Design the wall between a servo motor's brake and its optical encoder. It keeps brake dust out and carries the encoder's fixed parts. 20,000 a year.

Datum: shaft axis and the wall's front face, z = 0, rearward positive. That face rests on a shoulder of 53.4 mm bore in a 55 mm housing bore. Three M3 screws pull it forward, on a 22.7 mm radius at 60°, 180° and 300°. Brake parts begin at z = -3.1, their screw heads at -0.7 beyond a radius of 19.9.

An 8 mm shaft passes through, with a 12 x 3 mm seal. A code disc of 26 mm spins at z = 8.4; its hub is 11 mm across from 3.6, and 15 from 6.9. The board's underside is at 11.2: three M2 screws at 90°, 210° and 330°, two 2 mm dowels at 30° and 150°, all on a 17 mm radius. The light, 5.4 mm across and 4.6 high, stands at radius 11, 0°, with wires leading outward. A cable clip takes an M2 screw at (-6.7, 22.6), z = 14.8.

Board, light and shaft seal must keep their places to each other, so one die casting in A380 carries them all, and the seats are machined from it.

The wall is 3 mm thick. A boss in front, 1.5 mm high, makes the seal's seat 3 mm deep and stays at least 1.6 mm off the brake. The rim is turned to 54.95 mm to centre in the housing.

Five posts, 4.8 mm at the top with 2° of draft, rise to the board. They stand outside the disc, and a ring 2 mm thick, up to z = 7, ties them together. Three are tapped, two reamed for the dowels. A sixth, 14.8 mm high, takes the clip.

The light sits in a 5.5 mm pocket on the wall's rear face; its top, at z = 7.6, is 0.8 mm under the disc. The channel for its wires leaves 1.6 mm of wall, so dust finds no way through.

The light's boss is carried out to the ring, 8 mm wide and up to z = 5, and the channel is milled through it. A round boss alone would stand so close to the ring that the die's steel between them would be only 0.5 to 0.65 mm thick and about 2 mm high, and would soon break. On each side, between the boss and the next post, the steel is now about 1.7 mm thick.

The part in CadQuery (millimetres):

```python
"""Encoder carrier."""

import math
import cadquery as cq

SIDE = 60
SPIGOT_PLAY = 0.05
LEAD_IN = 0.3
STOCK = 0.5  # left on the castings for machining
CORE_DRAFT = 3
M3_CLEAR = 3.4
PITCH = {2: 0.4, 3: 0.5}
FRAME_Z, FRAME_L = 12, 57.5
BRACKET_Z, BRACKET_T = FRAME_Z + FRAME_L, 4.5
HOUSING_Z, HOUSING_L = BRACKET_Z + BRACKET_T, 40
GASKET_Z, GASKET_T, GASKET_SQUEEZE = HOUSING_Z + HOUSING_L, 1.5, 0.5  # foam, squeezed by a third
COVER_Z = GASKET_Z + GASKET_T - GASKET_SQUEEZE
CAST_R = 0.6
PLATE_TAP, PLATE_DRILL = 5, 6.2
BRAKE_CIRCLE_R = 22.7
CARRIER_ANGLE = 60
CARRIER_D, CARRIER_T, CARRIER_BORE = 55, 3, 9  # the end wall between brake and encoder
CARRIER_Z = GASKET_Z - CARRIER_T
SHAFT_SEAL = (8, 12, 3)  # bore, outside, width
SEAL_BOSS_D = 17
SEAL_BOSS_H = 1.5
CARRIER_RING_T, CARRIER_RING_H = 2, 7
POST_R, POST_D, POST_DRAFT, POST_ANGLE, DOWEL_ANGLES = 17, 4.8, 2, 90, (30, 150)
DOWEL_D = 2
DOWEL_DEPTH = 4
TRACK_R, LED_BOSS_D, LED_BOSS_H, LED_POCKET_D = 11, 8.5, 5, 5.5  # the light passes the disc at this radius
LED_CHANNEL_W, LED_CHANNEL_Z, LED_LEAD_R = 3.175, 1.6, 22
LED_WEB_W = 8  # carries the light's boss out to the ring
DISC_T = 1
DISC_Z = 119.4
SENSOR_GAP = 0.9
SENSOR_H = 0.9
ENCODER_BOARD_Z = DISC_Z + DISC_T + SENSOR_GAP + SENSOR_H
CLIP_BORE = 6.2
CLIP_T = 0.5
CLIP_X = 6.7
CLIP_Y = 22.6
GROMMET_BOSS_Z = 14.4
CABLE_Z = COVER_Z + GROMMET_BOSS_Z
CLIP_Z = CABLE_Z - CLIP_BORE / 2 - CLIP_T


def polar(r, degrees):
    return r * math.cos(math.radians(degrees)), r * math.sin(math.radians(degrees))


def lean(height, degrees):
    return height * math.tan(math.radians(degrees))


def around(count, start=0):
    return [start + 360 * k / count for k in range(count)]


def profile(points):
    """Half the section of a round piece, from (radius, z) corners."""
    return cq.Workplane("XZ").polyline(points).close()


def blind_hole(d, depth, thread=0, thread_depth=0):
    """A drilled hole down from z = 0 with the drill's point, tapped over thread_depth."""
    mouth = [(thread / 2, 0), (thread / 2, -thread_depth), (d / 2, -thread_depth)] if thread else [(d / 2, 0)]
    return profile([(0, 0), *mouth, (d / 2, -depth), (0, -depth - lean(d / 2, 31))]).revolve()


def tapped_hole(thread, thread_depth, depth):
    return blind_hole(thread - PITCH[thread], depth, thread, thread_depth)


def rings(part, heights, beyond, within):
    """The circles at those heights with a radius between the two limits."""
    return part.edges("%CIRCLE").filter(
        lambda e: any(abs(e.Center().z - z) < 0.01 for z in heights) and beyond < e.radius() < within
    )


BOARD_POSTS = [polar(POST_R, a) for a in around(3, POST_ANGLE)]
DOWEL_POSTS = [polar(POST_R, a) for a in DOWEL_ANGLES]
CLIP_POST = (-CLIP_X, CLIP_Y)
POST_H, CLIP_POST_H = ENCODER_BOARD_Z - CARRIER_Z, CLIP_Z - CARRIER_Z


def post(d, height):
    """A cast boss with its root fillet, on the carrier's rear face."""
    root = d / 2 + lean(height - CARRIER_T, POST_DRAFT)
    boss = profile([
        (0, CARRIER_T / 2), (root + 2 * CAST_R, CARRIER_T / 2), (root + 2 * CAST_R, CARRIER_T),
        (root, CARRIER_T), (d / 2, height), (0, height)]).revolve()
    return rings(boss, [CARRIER_T], 0, root + CAST_R).fillet(CAST_R)


def encoder_carrier_casting():
    rim, boss, seat, bore = CARRIER_D / 2 + STOCK, SEAL_BOSS_D / 2, SHAFT_SEAL[1] / 2 - STOCK, CARRIER_BORE / 2 - STOCK
    front, floor, half = -SEAL_BOSS_H - STOCK, SHAFT_SEAL[2] - SEAL_BOSS_H - STOCK, CARRIER_RING_T / 2
    slope = lean(CARRIER_RING_H - CARRIER_T, CORE_DRAFT)
    # Wall, with the seal's boss in front and a ring behind that ties the posts together
    casting = profile([
        (seat + 0.1, front), (boss, front), (boss + 0.1, -STOCK), (rim, -STOCK), (rim - 0.1, CARRIER_T),
        (POST_R + half + slope, CARRIER_T), (POST_R + half, CARRIER_RING_H),
        (POST_R - half, CARRIER_RING_H), (POST_R - half - slope, CARRIER_T),
        (bore + 0.1, CARRIER_T), (bore - 0.1, floor), (seat - 0.1, floor)]).revolve()
    casting = rings(casting, [CARRIER_T, -STOCK], boss, rim - 1).fillet(CAST_R)
    for places, d, height in (
        (BOARD_POSTS + DOWEL_POSTS, POST_D, POST_H + STOCK),
        ([CLIP_POST], POST_D, CLIP_POST_H + STOCK),
        ([(TRACK_R, 0)], LED_BOSS_D, LED_BOSS_H),
    ):
        piece = post(d, height)
        for x, y in places:
            casting = casting.union(piece.translate((x, y, 0)))
    # The light's boss runs out to the ring, as the die's steel between them would be too thin
    rise = LED_BOSS_H - CARRIER_T / 2
    web = (
        cq.Workplane("XY", origin=(0, 0, CARRIER_T / 2))
        .center((TRACK_R + POST_R) / 2, 0)
        .rect(POST_R - TRACK_R, LED_WEB_W + 2 * lean(rise, POST_DRAFT))
        .extrude(rise, taper=POST_DRAFT)
    )
    return casting.union(web)


far, rim, seat, floor = SIDE, (CARRIER_D - SPIGOT_PLAY) / 2, SHAFT_SEAL[1] / 2, SHAFT_SEAL[2] - SEAL_BOSS_H
boss = SEAL_BOSS_D / 2 - LEAD_IN
carrier = encoder_carrier_casting()

# Turned from the front: register, face, boss and the seal's seat
carrier = carrier.cut(profile([
    (0, -far), (far, -far), (far, CARRIER_T), (rim, CARRIER_T), (rim, LEAD_IN), (rim - LEAD_IN, 0),
    (boss, 0), (boss, -SEAL_BOSS_H), (seat + LEAD_IN, -SEAL_BOSS_H),
    (seat, LEAD_IN - SEAL_BOSS_H), (seat, floor), (CARRIER_BORE / 2, floor),
    (CARRIER_BORE / 2, CARRIER_T), (0, CARRIER_T)]).revolve())

# The posts are faced, and tapped or reamed
facing = cq.Workplane("XY").circle(POST_D / 2 + STOCK).extrude(STOCK)
for places, height, hole in (
    (BOARD_POSTS, POST_H, tapped_hole(2, PLATE_TAP, PLATE_DRILL)),
    ([CLIP_POST], CLIP_POST_H, tapped_hole(2, PLATE_TAP, PLATE_DRILL)),
    (DOWEL_POSTS, POST_H, blind_hole(DOWEL_D, DOWEL_DEPTH + 1)),
):
    for x, y in places:
        carrier = carrier.cut(facing.translate((x, y, height))).cut(hole.translate((x, y, height)))

# Pocket for the light source, and the channel for its leads
pocket = cq.Workplane("XY", origin=(TRACK_R, 0, CARRIER_T)).circle(LED_POCKET_D / 2).extrude(LED_BOSS_H)
channel = (
    cq.Workplane("XY", origin=((TRACK_R + LED_LEAD_R) / 2, 0, LED_CHANNEL_Z))
    .slot2D(LED_LEAD_R - TRACK_R + LED_CHANNEL_W, LED_CHANNEL_W)
    .extrude(CARRIER_RING_H)
)
carrier = carrier.cut(pocket).cut(channel)

screw_holes = (
    cq.Workplane("XY")
    .pushPoints([polar(BRAKE_CIRCLE_R, a) for a in around(3, CARRIER_ANGLE)])
    .circle(M3_CLEAR / 2)
    .extrude(SIDE, both=True)
)
carrier = carrier.cut(screw_holes)

result = carrier
```
